A circuit breaker in a cabinet door must be reached from outside, yet nothing may knock its levers. Design the surround that sinks it into the door. Datum: the centre of the door's cut-out, on the outer face; z outward.

The cut-out is 122.6 x 140.6 mm in 1.5 mm sheet. M4 screws come from behind at x ±70, y ±60, and stand 4.5 mm out of the face.

The breaker, 0.2 kg, lies behind your part against a 1.5 mm plate. Its nose passes through that plate, and its levers end 32 mm in front of the plate's back. Two long M4 screws at x ±54, y 0 hold it from behind; they enter your part by 6.5 mm.

Fingers need room round the levers. Indoor use, 20 a year.

The surround has to be deep, rigid and threaded from behind. Twenty a year don't pay for a mould, so I mill it from aluminium plate and coat it like the door.

A flange of 158 x 172 mm, 8 mm thick, covers the cut-out. Behind it a box of 122 x 140 mm reaches 26 mm into the door. With the plate, the depth is 8 + 26 + 1.5 = 35.5 mm; the levers need 32 mm, so they stay 3.5 mm below the face.

The window slopes from 110 x 130 mm in front to 96 x 120 mm at the back, which opens it for fingers. Its corners have a 4.5 mm radius for the cutter. At the back, 13 mm of wall remains at each side, enough for the two long screws.

The four flange threads are blind and 5.5 mm deep, so the front shows no holes.

The part in CadQuery (millimetres):

```python
"""Breaker bezel."""

from math import radians, tan
import cadquery as cq


def grid(us, vs):
    return [(u, v) for u in us for v in vs]


def about(middle, half):
    return middle - half, middle + half


PITCH = {3: 0.5, 4: 0.7, 5: 0.8, 6: 1, 8: 1.25, 10: 1.5, 12: 1.75, 16: 2, 20: 2.5}
DRILL_POINT = tan(radians(20))
BEZEL_DEEP = 26
BEZEL_SCREWS = grid(about(0, 70), about(0, 60))
STRAP_SCREWS = grid(about(0, 54), (0,))
BEZEL_BOX = (122, 140)
BEZEL_T = 8


def slab(size, zs, r):
    """A centred box between the given heights, its upright edges rounded by r."""
    return (
        cq.Workplane("XY", origin=(0, 0, zs[0]))
        .box(*size, zs[1] - zs[0], centered=(True, True, False))
        .edges("|Z")
        .fillet(r)
    )


def window(size):
    return cq.Sketch().rect(*size).vertices().fillet(4.5)  # round corners for the cutter


def tap_hole(d, depth, points, z, drilled=None):
    """Blind tapped holes going up from z; the core runs three pitches further, or as far as drilled."""
    core = round(d - PITCH[d] + 0.01, 1)
    drilled = drilled or depth + 3 * PITCH[d]
    hole = (
        cq.Workplane("XZ")
        .polyline([
            (0, 0),
            (d / 2, 0),
            (d / 2, depth),
            (core / 2, depth),
            (core / 2, drilled),
            (0, drilled + DRILL_POINT * core / 2),
        ])
        .close()
        .revolve(360, (0, 0), (0, 1))
        .val()
    )
    return (
        cq.Workplane("XY", origin=(0, 0, z))
        .pushPoints(points)
        .eachpoint(lambda loc: hole.moved(loc), True)
    )


opening = (
    cq.Workplane("XY")
    .placeSketch(
        window((110, 130)).moved(cq.Location(cq.Vector(0, 0, BEZEL_T))),
        window((96, 120)).moved(cq.Location(cq.Vector(0, 0, -BEZEL_DEEP))),
    )
    .loft()
)

bezel = (
    slab((158, 172), (0, BEZEL_T), 3)
    .union(slab(BEZEL_BOX, (-BEZEL_DEEP, 0), 3))
    .cut(opening)
    .cut(tap_hole(4, 5.5, BEZEL_SCREWS, 0, drilled=6.7))
    .cut(tap_hole(4, 9, STRAP_SCREWS, -BEZEL_DEEP))
)

result = bezel
```
